- Belly cover that keeps grass and stones off a quadcopter's electronics.
- Datum: frame centre at ground level; y to the tail, z up.
- Two 5 mm round cross bars at (−46.2, 7) and (69, 7) carry it. No other fixings.
- It sits between side plates whose inner faces are 25 mm apart. They are 3 mm thick.
- Between y = −33 and 58 the side plates' rails have their undersides at z = 4.5; outside that, the plates reach the ground.
- A camera holder on the front bar, 17 mm wide, reaches down to z = 2.7. Above z = 17.5 it fills the full width.
- The speed controller, centred at y = −11, needs air from below.
- Blows from the ground must not end in the two bars alone.
- Wet grass, up to 55 °C in storage.
- 1,000 needed each year.

Stones call for a tough, thin shell, and 1,000 a year pays for one simple mould. I choose PA6 with a 1.1 mm wall and 1.5° draft. The mould parts along the stepped rim, and a slide on each side cores the bar holes.

The pan is 24.2 mm wide at its top, which leaves 0.4 mm to each side plate. Its floor is 0.5 mm above the ground, so the skids touch first on flat ground. The rim stands at z = 12 round the bars and drops to 4.5 under the rails. There a flange on each side, 84 mm long, bears against the rail, so a blow goes into the side plates.

The holes are 4.9 mm high and grip the 5 mm bars. The rear one is round and locates the cover. The front one is a 12 mm slot with 3.5 mm of play each way, because nylon swells in the wet: soaked through, PA6 grows by about 2.5%, which is 2.9 mm over the 115 mm between the bars, and 55 °C adds 0.3 mm. A 7.3 mm slot has only 1.2 mm of play. That is 2 mm short, and the cover would bow or strain the bars. The width needs room too: soaked and warm, the pan grows by 0.7 mm, and has 0.8 mm in all between the side plates. A 24.6 mm pan would have only 0.4 mm, and would jam.

Four slots of 14 × 3 mm let air in under the speed controller.

CAD program (CadQuery, mm):

```python
"""Canopy. Shields the electronics bay from below, and hands a blow on to the rails by its flanges."""

import math
import cadquery as cq

tail_screw = (5, 69)
nose_screw = (4, -46.2)
stack_y = -11  # centre of the speed controller
bay = 25  # between the side plates
side_t = 3
rail_z = 4.5
rail_front = -33
rail_back = 58
chin_post = (nose_screw[1], 7)  # y and z of the front lower standoff
tail_post = (tail_screw[1], chin_post[1])
standoff_d = 5
canopy_w, canopy_wall, canopy_draft, canopy_r = 24.2, 1.1, 1.5, 2.2  # soaked and warm, the width grows by 0.7
canopy_floor, canopy_top = 0.5, 12
canopy_front, canopy_chin, canopy_back = -68, -56, 74.5
chin_angle = 22
canopy_bore = standoff_d - 0.1
chin_slot = 12  # the front holes are slots, since nylon swells: by 3.2 between the bars, soaked and warm
canopy_rim = [(-72, 7, 0), (-53, canopy_top, 4), (-40, canopy_top, 4), (rail_front, rail_z, 6), (rail_back, rail_z, 6), (64, canopy_top, 4)]
flange_inset, flange_r, flange_blend = 3.5, 2.5, 0.5  # the flanges bear under the rails, and end this far short of the ramps
vent, vent_pitch = (14, 3), 7  # cooling slots under the speed controller


def rounded(corners):
    """A face through corners (x, y, radius)."""
    face = cq.Sketch().polygon([c[:2] for c in corners + corners[:1]])
    for x, y, r in corners:
        if r:
            face = face.vertices(cq.selectors.NearestToPointSelector((x, y, 0))).fillet(r).reset()
    return face


def canopy_form(inset):
    """The canopy's outside (inset 0), or the room in it (inset one wall), drafted and carried 1 past the rim."""
    lean, top, floor = math.tan(math.radians(canopy_draft)), canopy_top + 1, canopy_floor + inset
    rise = math.tan(math.radians(chin_angle))
    chin = canopy_chin + inset * math.tan(math.radians(chin_angle / 2))
    front, back, half = canopy_front + inset, canopy_back - inset, canopy_w / 2 - inset
    lip = floor + (chin - front) * rise
    side = rounded([(front - (top - lip) * lean, top, 0), (front, lip, 3.5 - inset), (chin, floor, 20 - inset),
                    (back - (canopy_top - floor) * lean, floor, 6 - inset), (back + lean, top, 0)])
    foot = half - (canopy_top - floor) * lean
    section = rounded([(-foot, floor, 0), (foot, floor, 0), (half + lean, top, 0), (-half - lean, top, 0)])
    length = cq.Workplane("XZ").placeSketch(section).extrude(2 * canopy_back, both=True)
    return (
        cq.Workplane("YZ")
        .placeSketch(side)
        .extrude(canopy_w, both=True)
        .intersect(length)
        .faces("<X or >X")
        .edges()
        .filter(lambda e: e.Center().z < top - 0.01)
        .fillet(canopy_r - inset)
    )


def canopy_outside():
    """The pan with its two flanges, carried 1 past the rim."""
    under = rail_z - canopy_wall
    flanges = (
        cq.Workplane("XY", origin=(0, (rail_front + rail_back) / 2, under))
        .rect(bay + 2 * side_t, rail_back - rail_front - 2 * flange_inset)
        .extrude(canopy_wall + 1)
        .edges("|Z")
        .fillet(flange_r)
    )
    roots = cq.selectors.BoxSelector((-bay / 2, rail_front, under - 0.01), (bay / 2, rail_back, under + 0.01))
    return canopy_form(0).union(flanges).edges("|Y").edges(roots).fillet(flange_blend)


def above_rim(reach=100):
    """All that lies above the canopy's stepped rim."""
    line = rounded([(-reach, canopy_rim[0][1], 0), *canopy_rim, (reach, canopy_top, 0), (reach, reach, 0), (-reach, reach, 0)])
    return cq.Workplane("YZ").placeSketch(line).extrude(reach, both=True)


def canopy_holes():
    """A round hole grips the tail standoff and locates the canopy; a slot grips the chin standoff."""
    return (
        cq.Workplane("YZ")
        .pushPoints([tail_post])
        .circle(canopy_bore / 2)
        .pushPoints([chin_post])
        .slot2D(chin_slot, canopy_bore)
        .extrude(canopy_w, both=True)
    )


def canopy_vents():
    return (
        cq.Workplane("XY", origin=(0, stack_y, 0))
        .rarray(1, vent_pitch, 1, 4)
        .slot2D(*vent)
        .extrude(canopy_floor + canopy_wall, taper=-canopy_draft)
    )


result = (
    canopy_outside()
    .cut(canopy_form(canopy_wall))
    .cut(above_rim())
    .cut(canopy_vents())
    .cut(canopy_holes())
)
```
